- Carries a slipping brake wheel and a magnetic encoder ring on a robot joint's motor shaft, at up to 3,000 rpm.
- Datum z = 0: rear face of the shaft bearing's inner ring, 27.3 mm across, which this part must clamp. The aluminium shaft is 24.99 mm across and ends at z = 5.2.
- The 1 mm wheel, bore 30.25 mm, runs at z = 3.1 to 4.1. Behind it lies a bonded lining, 38 × 48 × 0.5 mm.
- Ahead of the wheel is a 0.5 mm washer with a two-flat opening, 29.25 mm across. It must turn with this part and follow 0.3 mm of lining wear.
- A 140 N disc spring presses the washer. It rests at z = 1.8 on a 0.64 mm retaining ring for a 30 mm shaft.
- The encoder ring, 28 × 31.6 × 1.4 mm, starts at z = 5.2 and must run true.
- A 3 mm brake pin passes at radius 25.8 mm.
- Slip torque 1.3 N m; 2,000 a year.

Everything here must run true to one bore, so the hub is turned, and only the two flats are milled. C45 steel suits the press fit: the aluminium shaft grows more than the hub when warm, so the fit tightens. The bore is 24.96 mm, a 0.03 mm interference.

A 26.6 mm nose touches only the bearing's inner ring. The 30 mm barrel guides the wheel and has a 29 mm groove for the retaining ring. Flats 29.1 mm across drive the washer; they run 0.3 mm past its seat so that it can follow the wear.

The flange is 48 mm across. The pin's inner edge passes at 24.3 mm radius, so a 49 mm flange would touch it. A 0.8 mm deep recess of 31.64 mm centres the encoder ring.

The flange is thinnest at the barrel, 0.6 mm. The spring bends it there with 140 N × 6.5 mm over 94 mm of circumference, about 160 MPa, which C45 bears.

The part in CadQuery (millimetres):

```python
"""Large brake hub. It is drawn where it stands in its joint module: the brief's z = 0 is z = 61.5 here, and both run toward the rear."""

import cadquery as cq

SLIP = 0.04
PRESS = 0.03
SEAT = 0.01
BALL_WIDTH = 4
WINDING = 2.5
WINDING_GAP = 0.5
SHOULDER = 0.8
MAGNET_RECESS = 0.8
WHEEL = 1
LINING = 0.5
HUB_FLANGE = 0.6
CLIP_GROOVE = 0.8
BRAKE_WASHER, HUB_FLAT, LINING_WEAR = 0.5, 0.45, 0.3

# The large joint module. Its z runs from the output face to the rear, its x toward the link's neck.
d = 70
race_end, hat = 23.5, 2
stack, shaft, tube = 24, 25, 15
spring = (46.5, 30.5, 0.6, 1.5, 140)  # outside, bore, thickness, free height, newtons
clip = (30, 29, 0.64, 2.24)  # shaft, groove, thickness, wall

case_face = race_end + hat
floor = case_face + 2
stack_start = floor + WINDING_GAP + WINDING
stack_end = stack_start + stack
rear_ball = stack_end + WINDING + WINDING_GAP
chamber = rear_ball + BALL_WIDTH + SHOULDER
washer = chamber + 1.8
wheel = washer + BRAKE_WASHER
spring_seat = washer - (3 * spring[2] + spring[3]) / 4
shaft_end = wheel + WHEEL + LINING + HUB_FLANGE
motor_magnet = (tube + 13, tube + 16.6)
wheel_root = d / 2 - 11

# The recess in its back centres the motor's encoder ring.
bore, nose, front, rim = (shaft - SEAT - PRESS) / 2, shaft / 2 + 0.8, rear_ball + BALL_WIDTH, wheel_root
recess, back = (motor_magnet[1] + SLIP) / 2, shaft_end + MAGNET_RECESS
root, r = clip[1] / 2, clip[0] / 2
start = spring_seat - clip[2]
end = start + CLIP_GROOVE
brake_hub_profile = [
    (bore, front + 0.2), (bore + 0.2, front), (nose, front), (nose, front + 0.2), (r, front + 0.2),
    (r, start), (root, start), (root, end), (r, end),
    (r, shaft_end - HUB_FLANGE), (rim, shaft_end - HUB_FLANGE), (rim, back),
    (recess, back), (recess, shaft_end), (bore, shaft_end),
]

# Across the two flats that drive the pressure washer.
hub_flats = clip[0] - 2 * HUB_FLAT

hub = cq.Workplane("XZ").polyline(brake_hub_profile).close().revolve(360, (0, 0, 0), (0, 1, 0))

flats = (
    cq.Workplane("XY", origin=(0, 0, wheel + LINING_WEAR))
    .pushPoints([(0, -(hub_flats + d) / 2), (0, (hub_flats + d) / 2)])
    .rect(d, d)
    .extrude(rear_ball - wheel)
)

result = hub.cut(flats)
```
